Each half of a tailplane carries a hinged elevator. This request is for the elevator's outer skin; a foam filling, end ribs and a control horn are bonded inside it.

Distances along the hinge line are from the tailplane's root, positive outboard.

- It runs from -14 to 426, and 85 behind the hinge line.
- The tailplane ahead of it is 16 thick at the hinge line, and the elevator turns 20 degrees each way.
- Three fixed hinge brackets, 6 thick, reach to the hinge line at 12.5, 196.5 and 415.5. The middle one locates the elevator endwise, with 0.5 play.
- The horn, 6 thick, is at 190 and comes out through the nose.
- A stalled servo puts up to 4.4 N·m into it at the horn.
- It works from -10 to 55 °C and must not jam as it expands.
- The same part should serve left and right. 300 a year.

The elevator has the same section all along, so its skin can be one flat sheet folded once. I cut 1 mm ABS by laser, slots included, and bend it hot round a nose of 8 mm radius. That matches the 16 mm tailplane and keeps the gap constant as it turns. The flanks run straight back and close on a glue line at the trailing edge. There is no mould, and no seam at the front.

Closed, the section encloses about 770 mm². Between the slots, 4.4 N·m gives 4,400 / (2 × 770 × 1) = 2.9 MPa.

At the middle slot the section is open, and the stress is far higher. With an even air load, 4.4 × 236 / 440 = 2.4 N·m goes outboard from the horn, and crosses the last 7 mm of the slot in two flanks 75 mm wide. Without the foam's help their edges carry 3 × 2,400 / 75² = 1.3 N/mm, which bends the sheet to 6 × 1.3 × 3.5 / 1² = 27 MPa. ABS yields at about 30 MPa at 55 °C, so it holds, but narrowly; the glued foam relieves it.

The nose is slotted at each bracket, back to 10 mm behind the hinge line. The outer slots are 9 mm wide, 1.5 mm clear on each side. From the middle bracket to the far one the skin grows 219 × 0.00008 × 35 = 0.6 mm at 55 °C, so it stays free. The middle slot is 13.1 mm wide and takes horn and bracket together. The slots are alike in both flanks, so the part turns over for the other side.

CAD program (CadQuery, mm):

```python
"""Elevator skin. x runs aft from the hinge line, z outboard along it from the tailplane's root."""

import math
import cadquery as cq

GLUE = 0.1
PLY = 6
PLATE = 6

span = 426
flap = 85  # chord behind the hinge
radius = 8  # half the thickness at the hinge

# all sizes run along the hinge line
start = -14
end = span
horn = 190

SURFACE_SKIN = 1
HINGE_PLAY = 0.5
NOSE_SLOT = 10
END_PLAY = 1.5  # the middle bracket locates a surface; at the outer two its skin is free to grow in the heat


def brackets():
    inset = PLY + END_PLAY + PLATE / 2
    return max(start, 2) + inset, horn + PLATE + HINGE_PLAY, end - inset


def wedge_angle():
    """Half the angle between a surface's flanks; they close to a bond line at the trailing edge."""
    return math.asin((radius - SURFACE_SKIN - GLUE / 2) / flap)


def flank_point(inset, run, side):
    """A point on a flank, that far from where it leaves the round nose."""
    s, c, r = math.sin(wedge_angle()), math.cos(wedge_angle()), radius - inset
    return r * s + run * c, side * (r * c - run * s)


def flank_length():
    return flap * math.cos(wedge_angle())


def nose_slots():
    """From and to along the hinge; the middle slot takes the horn too."""
    first, middle, last = brackets()
    room = PLATE / 2 + END_PLAY
    return [(first - room, first + room), (horn - PLATE / 2 - GLUE, middle + PLATE / 2 + HINGE_PLAY), (last - room, last + room)]


run = flank_length()
part = (
    cq.Workplane("XY", origin=(0, 0, start))
    .moveTo(*flank_point(0, 0, 1))
    .threePointArc((-radius, 0), flank_point(0, 0, -1))
    .lineTo(*flank_point(0, run, -1))
    .lineTo(*flank_point(SURFACE_SKIN, run, -1))
    .lineTo(*flank_point(SURFACE_SKIN, 0, -1))
    .threePointArc((SURFACE_SKIN - radius, 0), flank_point(SURFACE_SKIN, 0, 1))
    .lineTo(*flank_point(SURFACE_SKIN, run, 1))
    .lineTo(*flank_point(0, run, 1))
    .close()
    .extrude(end - start)
)
for low, high in nose_slots():
    part = part.cut(
        cq.Workplane("XY", origin=(NOSE_SLOT - 30, 0, low)).box(30, 30, high - low, centered=(False, True, False))
    )

result = part
```
